- Wall of a round 2.45 GHz antenna, and the foot on which a 1.9 kg module stands.
- Datum: the antenna's axis and the flat metal reflector above, which the wall must touch electrically all round.
- Eight brackets, each 22 mm wide, stand outside the wall with their inner faces 133 mm from the axis, 25° either side of the x and y axes. Each has two 2.5 mm holes, 9 mm below the reflector and ±5 mm from its middle.
- The antenna's feed hangs 67 mm below the reflector and must not touch the bench.
- Room: 90 mm below the reflector.
- Load: 50 N sideways near the lower edge.
- Mass below 250 g.
- One a year.

A wall this thin and round is cheapest as a strip. I laser-cut it from 1 mm 5052-H32, which rolls and welds well, then roll it and weld one seam. Spinning would need a former for a single piece.

The outside diameter is 266 mm, to meet the brackets. The height is 82 mm, which keeps the feed 15 mm off the bench and stays inside the room allowed. The mass is π x 265 x 82 x 1 mm³ x 2.68 g/cm³ = 183 g; a 1.5 mm wall would pass the limit at 274 g.

Sixteen 2.5 mm rivet holes match the brackets and are cut in the flat strip. Ring and reflector are anodised, but both are masked where they meet, because the oxide would insulate them.

The thin lower edge is free, so the 50 N knock has to be tested.

The model, in build123d:

```python
"""Antenna rim, standing on its lower edge at z = 0; the reflector lies on its upper edge, at z = RIM_H."""

from build123d import *

RIVET_HOLE = 2.5
RIM_D, ANTENNA_H = 266, 83
ANTENNA_T = 1
RIM_H = ANTENNA_H - ANTENNA_T
BRACKET_SKEW = 25
BRACKET_T = 1.5
BRACKET_RIVET_SPREAD, BRACKET_RIVET_DROP, BRACKET_GRIP = 5, 9, 2.7
BRACKET_ANGLES = [quarter + skew for quarter in (0, 90, 180, 270) for skew in (-BRACKET_SKEW, BRACKET_SKEW)]
BRACKETS = [Rot(0, 0, angle) * Pos(RIM_D / 2, 0, RIM_H) for angle in BRACKET_ANGLES]
BRACKET_RIVETS = [place * Pos(BRACKET_T, y, -BRACKET_RIVET_DROP) * Rot(0, 90, 0) for place in BRACKETS for y in (-BRACKET_RIVET_SPREAD, BRACKET_RIVET_SPREAD)]

with BuildPart() as rim:
    with BuildSketch():
        Circle(RIM_D / 2)
        Circle(RIM_D / 2 - ANTENNA_T, mode=Mode.SUBTRACT)
    extrude(amount=RIM_H)
    with Locations(*BRACKET_RIVETS):
        Hole(RIVET_HOLE / 2, depth=2 * BRACKET_GRIP)

result = rim.part
```
